Carries 3 A at 20 kV from a plug in air to a wire clamp in vacuum, through a ceramic insulator. All positions run from the vacuum tip.

- Clamp: made for a 2.4 round pin, with 7 of straight length. It can load the tip with 20 N along or across.
- Metal cap: starts at 9.6 with a 2.8 pocket for filler, then a 2.45 bore from 10.4 to 13.9, where the conductor is brazed in vacuum at 820 °C. The cap grows 5.5 ppm/K.
- Ceramic: a 3.5 bore ends in a floor at 43. A 2.1 hole leads on to 46.1, where the plug's space begins.
- Plug socket: takes a 2.0 contact standing 8 into that space.
- During the braze the piece must find its own height.
- 800 a year.

One rod does the whole run, with no joint inside the ceramic. Kovar matches the cap, so the joint isn't strained as it cools. It conducts poorly, but this rod has only 6.4 milliohm and loses 0.06 W at 3 A.

Drawn 2.4 rod keeps its stock diameter for the first 43. There it is turned down to 2.0, and the shoulder stands on the ceramic's floor, which sets the height for the braze; it lifts off as the joint cools. The thinner part slides in the 2.1 hole and ends at 54.1, 8 into the plug's space. Since only the cap holds the rod, the two materials can grow apart lengthwise.

The vacuum tip is rounded by 1.0 and the contact by 0.8: sharp edges would concentrate the field, and round ones lead into clamp and socket. 20 N across the tip gives 20 × 10.4 / 1.36 = 153 MPa where the cap's close bore begins, as the pocket above it doesn't hold the rod. Nickel plating helps the braze.

The part in CadQuery (millimetres):

```python
"""Conductor. Origin: the vacuum tip. Its shoulder seats it for the braze and lifts off as it cools; then comes the contact."""

import cadquery as cq

FLANGE_T = 17.5
PIN_REACH = 55.6
INSULATOR_REACH = 42.6
SHELL_REACH = 46  # behind the flange's back
FINGER_DEPTH = 13  # from the mouth's end to the insulator; earth makes before the contact
WELL_DEPTH = 60  # gives a flashover path of 63 from pin to shell
CONTACT_D = 2
CONTACT_L = 8  # the pin stands this high in the well
CONTACT_END_R = 0.8
BORE_DEPTH = 30  # the conductor's shoulder stands on its floor, and a close bore leads on to the well
PIN_D = 2.4
PIN_END_R = 1
INSULATOR_L = INSULATOR_REACH + FLANGE_T + SHELL_REACH - FINGER_DEPTH
WELL_FLOOR = INSULATOR_L - WELL_DEPTH
PIN_L = PIN_REACH - INSULATOR_REACH + BORE_DEPTH
CONDUCTOR_L = PIN_REACH - INSULATOR_REACH + WELL_FLOOR + CONTACT_L

conductor = (
    cq.Workplane("XY")
    .circle(PIN_D / 2)
    .extrude(-PIN_L)
    .faces("<Z")
    .workplane()
    .circle(CONTACT_D / 2)
    .extrude(CONDUCTOR_L - PIN_L)
    .faces(">Z")
    .edges()
    .fillet(PIN_END_R)
    .faces("<Z")
    .edges()
    .fillet(CONTACT_END_R)
)

result = conductor
```
